- An arch at each end of a delivery vehicle's parcel hold. It backs the end wall and ties in the roof.
- Datum: centre line, at the top of the two L-shaped aluminium feet it is welded to, whose corners are centred 335 each side.
- End wall: M6 screws 335 each side at heights 90 and 490, and 200 each side at height 665.
- Two cross tubes, 645 long, are welded between the legs at heights 175 and 450.
- Two cargo rails run along the hold's left wall only, between the arches. Each is held by an M6 screw from behind the arch, 339 from the centre line at heights 175 and 450.
- Body shell inside: roof at 686, sides at 382.
- Roof ties: at the rear, the two top screws also hold brackets bonded to the roof. At the front, the lidar's arm is welded to the top of the arch and screwed through the roof to the lidar's pedestal.
- In the hardest stop 60 kg of parcels push with 350 N, about 300 up.
- Dry. 100 a year, the same at both ends.

Each leg takes half the push: 175 N × 0.3 m = 53 N m at its foot. A 25 mm square tube with 2 mm walls has a section modulus of 1,250 mm³, so the stress is 42 MPa. That leaves room for the softening beside the weld.

One bent tube makes both legs and the top without joints in the corners. The bends have a 75 mm centre-line radius, which stretches the outer wall by 12.5 / 75 = 17%. Hard 6063-T6 would crack at that, so the tube is bent in T4, solution-treated but not yet aged, and aged to T6 afterwards. Its top comes to 677.5 mm, 8.5 under the roof.

The holes are drilled in a jig after ageing. Six of 9 mm take M6 rivet nuts for the wall. The rail screws pass a 7 mm hole in the near wall, and an 11 mm hole in the far wall lets their heads in. Both legs have these, so the arch can be turned round for the other end.

The part in FreeCAD (millimetres):

```python
"""Hoop. z = 0 is the road, 510 below the top of the feet; -y faces the hold."""

import FreeCAD as App
import Part
from FreeCAD import Vector
import math

BREAK_Z = 470
DOOR_TUBE = 20
SHEET = 2
TUBE = 30
TUBE_WALL = 2
RIVET_NUT_D = 9
CLEAR = {3: 3.4, 4: 4.5, 5: 5.5, 6: 7, 8: 8.5}
DECK_X = 335
DECK_TOP = BREAK_Z + TUBE
FOOT_T = 8
FLOOR_TOP = DECK_TOP + SHEET
HOOP_TUBE, HOOP_R, HOOP_TOP, HOOP_SCREW_Z = 25, 75, 1175, (600, 1000)
RUNG_Z = (685, 960)
ROOF_SCREW_X = 200
LINER_X = 350
X = Vector(1, 0, 0)
Y = Vector(0, 1, 0)
Z = Vector(0, 0, 1)


def drill(points, d, depth, way=Z):
    """Holes about the given way, reaching depth to each side of their points."""
    return [Part.makeCylinder(d / 2, 2 * depth, p - way * depth, way) for p in points]


def rounded_square(size, radius):
    """Face of a square with rounded corners, centred on the origin in XY."""
    half = size / 2
    flat = half - radius
    mid = flat + radius * math.sqrt(0.5)
    side = Part.LineSegment(Vector(half, -flat, 0), Vector(half, flat, 0)).toShape()
    corner = Part.Arc(Vector(half, flat, 0), Vector(mid, mid, 0), Vector(flat, half, 0)).toShape()
    return Part.Face(Part.Wire([e.rotated(Vector(0, 0, 0), Z, 90 * i) for i in range(4) for e in (side, corner)]))


HOOP_FOOT_Z, HOOP_CORNER = FLOOR_TOP + FOOT_T, 2.5
LEG_SCREWS, ROOF_SCREWS = [(s * DECK_X, z) for s in (1, -1) for z in HOOP_SCREW_Z], [(s * ROOF_SCREW_X, HOOP_TOP) for s in (1, -1)]
HOOP_SCREWS = LEG_SCREWS + ROOF_SCREWS
CARGO_RAIL_X = LINER_X - SHEET / 2 - DOOR_TUBE / 2
RAIL_SCREWS, RAIL_HEAD_HOLE = [(s * CARGO_RAIL_X, z) for s in (-1, 1) for z in RUNG_Z], 11  # the heads pass the hoop's far wall

outer = rounded_square(HOOP_TUBE, HOOP_CORNER)
inner = rounded_square(HOOP_TUBE - 2 * TUBE_WALL, HOOP_CORNER - TUBE_WALL)
profile = outer.cut(inner).Faces[0]

# one leg and its bend, mirrored to the other side, and the roof tube between
bend_z = HOOP_TOP - HOOP_R
bend_centre = Vector(-DECK_X + HOOP_R, 0, bend_z)
leg = profile.translated(Vector(-DECK_X, 0, HOOP_FOOT_Z)).extrude(Z * (bend_z - HOOP_FOOT_Z))
bend_start = profile.translated(Vector(-DECK_X, 0, bend_z))
bend = bend_start.revolve(bend_centre, Y, 90)
roof = bend_start.rotated(bend_centre, Y, 90).extrude(X * (2 * (DECK_X - HOOP_R)))
others = [s.mirror(Vector(0, 0, 0), X) for s in (leg, bend)]
hoop = roof.multiFuse([leg, bend] + others).removeSplitter()

holes = drill([Vector(x, -HOOP_TUBE / 2, z) for x, z in HOOP_SCREWS], RIVET_NUT_D, TUBE_WALL + 1, Y)
for side, d in ((-1, CLEAR[6]), (1, RAIL_HEAD_HOLE)):
    holes += drill([Vector(x, side * HOOP_TUBE / 2, z) for x, z in RAIL_SCREWS], d, TUBE_WALL + 1, Y)

result = hoop.cut(holes)
Part.show(result)
```
